On top of a lifting column, this piece carries the foot of a robot arm and sets where it stands. All positions are from the column's axis.

- Under it: the column's steel cap, 170 mm square, with M12 threads at (±68, ±68). In its middle stands a screw on a washer 44 mm across; the head's top is 26 mm above the cap. A fitter must reach that screw with this piece in place.
- On it: the arm's foot, 170 mm square, clamped by the same four M12 × 50 screws through its 12 mm flange. It has holes for two 6 mm dowels at (0, ±68) and is open in the middle, 104 mm wide.
- The cap's threads are 15 mm deep.
- Loads: 740 N m of tilt and 840 N m of twist.
- It is lifted with the column, so mass counts. In full view; 300 a year.

The M12 × 50 screws settle the thickness. With 12 mm of flange above and a 15 mm thread below, a 25 mm plate leaves 13 mm of engagement.

I mill it from 6061-T6 plate in two set-ups. It weighs 2.2 kg, where steel would weigh over 6, and all of it rides on the lift. Anodising suits a face that is seen.

A 50 mm bore clears the washer by 3 mm all round. The screw's head then stands 1 mm proud, in the foot's open middle, where a key reaches it.

The dowels are pressed into 10 mm deep holes and fix the foot's place and turn on the plate; the clamped faces carry the twist. Only the screws place the plate on the cap: in their 13.5 mm holes it can sit 0.75 mm off, and turn by 0.75 / 96 rad, or 0.45°, which is 11 mm at 1.4 m of reach. So the arm must be taught its positions after these screws are tight, and have them checked whenever the screws have been undone. Tilt pulls each screw on one side with 740 / 0.136 / 2 = 2.7 kN, little for M12.

The plate is 188 mm square, with 14 mm corners and a 2 mm chamfer round the top.

CAD program (build123d, mm):

```python
"""Top plate."""

import math
from build123d import *

CLEAR = {3: 3.4, 4: 4.5, 5: 5.5, 6: 6.6, 8: 9, 10: 11, 12: 13.5, 16: 17.5}
TOP_PLATE, TOP_PLATE_THICK, TOP_PLATE_CORNER = 188, 25, 14
CAP_BORE = 50
FOOT_BOLTS = [(u * 68, v * 68) for u in (-1, 1) for v in (-1, 1)]
FOOT_PINS = [(0, -68), (0, 68)]
TOOL_PIN = 6


def corners(points):
    """The closed chain through (x, y[, radius]) as lines (a, b) and arcs (a, middle, b)."""
    turns = []
    for before, here, after in zip([points[-1], *points], points, [*points[1:], points[0]]):
        p, size = Vector(*here[:2]), here[2] if len(here) > 2 else 0
        back, on = (Vector(*before[:2]) - p).normalized(), (Vector(*after[:2]) - p).normalized()
        half = math.radians(back.get_angle(on)) / 2
        if size > 0:
            reach = size / math.tan(half)
            turns.append((p + back * reach, p + (back + on).normalized() * (size / math.sin(half) - size), p + on * reach))
        else:
            turns.append((p - back * size, p - on * size))
    chain = [piece for turn, following in zip(turns, [*turns[1:], turns[0]]) for piece in (turn, (turn[-1], following[0]))]
    return [piece for piece in chain if (piece[0] - piece[-1]).length > 1e-6]


def outline(points, on=Plane.XY):
    """A sketch of one closed outline on a plane."""
    with BuildSketch(on, mode=Mode.PRIVATE) as sketch:
        with BuildLine():
            for piece in corners(points):
                Line(*piece) if len(piece) == 2 else ThreePointArc(*piece)
        make_face()
    return sketch.sketch


def rectangle(wide, high, radius=0, at=(0, 0)):
    return [(at[0] + u * wide / 2, at[1] + v * high / 2, radius) for u, v in ((-1, -1), (1, -1), (1, 1), (-1, 1))]


def slab(points, z0, z1, on=Plane.XY, mode=Mode.ADD):
    extrude(outline(points, on.offset(z0)), z1 - z0, dir=on.z_dir, mode=mode)


def rod(d, z0, z1, at=((0, 0),), on=Plane.XY, mode=Mode.ADD):
    with Locations(*[on.location * Pos(x, y, (z0 + z1) / 2) for x, y in at]):
        Cylinder(d / 2, abs(z1 - z0), mode=mode)


def hole(d, z0, z1, at=((0, 0),), on=Plane.XY):
    rod(d, z0, z1, at, on, Mode.SUBTRACT)


with BuildPart() as plate:
    slab(rectangle(TOP_PLATE, TOP_PLATE, TOP_PLATE_CORNER), 0, TOP_PLATE_THICK)
    chamfer(plate.edges().group_by(Axis.Z)[-1], 2)
    hole(CAP_BORE, 0, TOP_PLATE_THICK)
    hole(CLEAR[12], 0, TOP_PLATE_THICK, FOOT_BOLTS)
    hole(TOOL_PIN, TOP_PLATE_THICK - 10, TOP_PLATE_THICK, FOOT_PINS)

result = plate.part
```
